Chamber air in a 3D printer is drawn through a filter cartridge into a clean space behind the rear partition. This part holds the cartridge against a slotted front plate and carries the fan.

- Datum: rear face of the front plate, at the middle of its slots.
- Cartridge: 106 × 72 × 28 mm. Its rim is 5 mm wide, its pleats lie 5 mm back from the rim, and its rear edges are chamfered 1.5 mm.
- Seal: a foam strip on the plate, 3 mm thick, under the front rim. It seals when squeezed to 2 mm.
- Front plate: M3 clearance holes at ±64 mm across, ±25 mm up.
- Fan: 60 mm square, 25 mm thick, holes on a 50 mm square. It sucks from the cartridge.
- Plate, cartridge, fan and this part are withdrawn together through an opening 146 × 80 mm.
- Weight carried: 0.11 kg.
- Yearly need: 400.

The depth of this box sets the seal. Inside it measures 30 mm: 28 mm of cartridge and 2 mm of squeezed foam. Screwing the flanges flat to the plate therefore gives the right squeeze with nothing to adjust.

It is laser-cut and folded from 1.5 mm steel, then zinc-plated.

- **Inside, 107 × 73 mm:** the cartridge has 0.5 mm on each side. Its chamfered edges clear the bends.
- **Corners:** they are folded close, with 0.2 mm gaps, and not welded. Chamber air can enter only inside the foam strip, so a gap here draws in air that is already clean.
- **Fan hole, 56 mm:** the pleats lie 5 mm back from the floor, so air from the whole cartridge can reach the hole.
- **Flanges, 16 mm at each end:** they make the box 142 mm wide, which passes the 146 mm opening.

Flanges and floor have M3 threads cut in the sheet. Three turns are enough for 0.11 kg, and no loose nuts are needed behind the partition.

The part in FreeCAD (millimetres):

```python
"""Filter box."""

import FreeCAD as App
import Part
from FreeCAD import Vector

SHEET = 1.5
CORNER_GAP = 0.2  # between the walls of a folded box
SIDES = (-1, 1)  # the signs of two opposite sides, across or up
FAN = 60
FAN_HOLES = 50
CASSETTE_H = 76
BOX_FLANGE = 16
FILTER = (106, 72, 28)
FILTER_GASKET = (3, 2)
FILTER_BOX = (110, CASSETTE_H, FILTER_GASKET[1] + FILTER[2] + SHEET)
DOWN = Vector(0, 0, -1)
XZ = App.Rotation(Vector(1, 0, 0), 90)
YZ = App.Rotation(Vector(1, 1, 1), 120)


def grid(a, b):
    """The corners of an a x b hole pattern."""
    return [(i * a / 2, j * b / 2) for i in SIDES for j in SIDES]


def drill(shape, points, d, depth):
    return shape.cut([Part.makeCylinder(d / 2, depth, Vector(*point), DOWN) for point in points])


def outline(points, radii):
    """A face with square corners, each rounded to its radius."""
    edges = []
    starts, ends = [], []
    for k, (p, r) in enumerate(zip(points, radii)):
        a = (points[k - 1] - p).normalize()
        b = (points[(k + 1) % len(points)] - p).normalize()
        starts.append(p + a * r)
        ends.append(p + b * r)
        if r:
            middle = p + (a + b) * r - (a + b).normalize() * r
            edges.append(Part.Arc(starts[k], middle, ends[k]).toShape())
        else:
            edges.append(None)
    loop = []
    for k, arc in enumerate(edges):
        if arc:
            loop.append(arc)
        loop.append(Part.LineSegment(ends[k], starts[(k + 1) % len(points)]).toShape())
    return Part.Face(Part.Wire(loop))


def folded(points, t):
    """The section of a bent sheet: one face runs along the points, the metal lies to its left, the inside radius is t."""
    face = [Vector(*point, 0) for point in points]
    ways = [(b - a).normalize() for a, b in zip(face, face[1:])]
    lefts = [Vector(-way.y, way.x, 0) for way in ways]
    back = [p + (a + b) * (t / (1 + a.dot(b))) for p, a, b in zip(face, [lefts[0], *lefts], [*lefts, lefts[-1]])]
    face_radii, back_radii = [0], [0]
    for a, b in zip(ways, ways[1:]):
        left_turn = a.cross(b).z > 0
        face_radii.append(2 * t if left_turn else t)
        back_radii.append(t if left_turn else 2 * t)
    face_radii.append(0)
    back_radii.append(0)
    return outline(face + back[::-1], face_radii + back_radii[::-1])


def bent_sheet(points, half_width, rotation):
    """A folded section, extruded to both sides of its plane."""
    sheet = folded(points, SHEET).extrude(Vector(0, 0, 2 * half_width))
    place = App.Placement(rotation.multVec(Vector(0, 0, -half_width)), rotation)
    return sheet.transformed(place.toMatrix())


def box_screws(size):
    return grid(size[0] + BOX_FLANGE + 2, size[1] - 26)


def open_box(wide, high, deep):
    """A folded box, open at z = 0, with a screw flange at each end."""
    x, y, bend = wide / 2, high / 2, 2 * SHEET
    wall = deep - bend - SHEET
    parts = [
        bent_sheet([(x, bend), (x, deep), (-x, deep), (-x, bend)], y - bend, XZ),
        bent_sheet([(y, 0), (y, deep), (-y, deep), (-y, 0)], x - bend, YZ),
    ]
    for s in SIDES:  # short of the bend reliefs the walls close the corners
        parts.append(Part.makeBox(wide, SHEET, wall, Vector(-x, min(s * y, s * (y - SHEET)), 0)))
        flange = [(s * (x + BOX_FLANGE), SHEET), (s * x, SHEET), (s * x, wall)][::s]
        parts.append(bent_sheet(flange, y - SHEET - CORNER_GAP, XZ))
    box = parts[0].multiFuse(parts[1:]).removeSplitter()
    return drill(box, [(u, v, SHEET) for u, v in box_screws((wide, high))], 3, SHEET)


box = open_box(*FILTER_BOX)
box = drill(box, [(0, 0, FILTER_BOX[2])], FAN - 4, SHEET)
box = drill(box, [(*point, FILTER_BOX[2]) for point in grid(FAN_HOLES, FAN_HOLES)], 3, SHEET)

result = box
Part.show(result)
```
